The robot hangs from eye bolts in its deck, and this cross member takes their pull to the frame below. From its middle, it is welded onto two flat bars at 190 mm each way. A 12.7 mm thick ring, 885 mm inside and 987 mm outside, is welded on top; the member crosses it 250 mm off the ring's centre. At the front, M12 eye bolts at 396 mm each way screw through the ring, and their ends stand out up to 6 mm below it; at the rear, the eyes sit in the ring just behind the member. Each eye pulls up with 1,700 N at most. The space under the deck is damp. Two are used in a robot, 400 a year.

At the front, each eye pulls 206 mm outside the bar that holds the beam down, so the bending moment is 350 N m. A square tube of 44.45 mm with a 3 mm wall, in S235, takes it at under 60 MPa. A solid bar as stiff would weigh far more, and tube has flat faces to weld to both neighbours.

It is sawn to 880 mm, which carries it under the full width of the ring where the two cross. The eyes' ends would foot on the tube before their collars seat, so the upper wall has a 13.5 mm hole at each eye. The rear beam has the same holes, so that one part serves both places. The lower wall stays whole. The beam is welded into the frame and powder-coated with it.

The part in FreeCAD (millimetres):

```python
"""Lifting beam."""

import math
import FreeCAD as App
import Part
from FreeCAD import Vector

CLEAR = {3: 3.4, 4: 4.5, 5: 5.5, 6: 6.6, 8: 9, 10: 11, 12: 13.5}
EYE_X = 396
BEAM, BEAM_WALL, BEAM_CORNER, BEAM_L = 44.45, 3, 5, 880  # lifting beams


def pair(pitch, x=0, y=0, turn=0):
    """Two places about x, y, on a line at that angle."""
    return [(x + u, y + v) for u, v in circle(pitch / 2, 2, turn)]


def circle(radius, count, first=0):
    """Places evenly spaced on a circle."""
    return [polar(radius, first + k * 360 / count) for k in range(count)]


def polar(radius, angle):
    return radius * math.cos(math.radians(angle)), radius * math.sin(math.radians(angle))


def rounded_bar(side, corner, length):
    """A square bar with rounded corners, along x."""
    bar = Part.makeBox(length, side, side, Vector(-length / 2, -side / 2, -side / 2))
    long_edges = [e for e in bar.Edges if e.BoundBox.XLength > length / 2]
    return bar.makeFillet(corner, long_edges)


def square_tube(side, wall, corner, length):
    """A length of hollow section, along x."""
    outer = rounded_bar(side, corner, length)
    inner = rounded_bar(side - 2 * wall, corner - wall, length)
    return outer.cut(inner)


beam = square_tube(BEAM, BEAM_WALL, BEAM_CORNER, BEAM_L)
for x, y in pair(2 * EYE_X):  # room for the eyes' shanks
    beam = beam.cut(Part.makeCylinder(CLEAR[12] / 2, BEAM, Vector(x, y, 0)))

result = beam
Part.show(result)
```
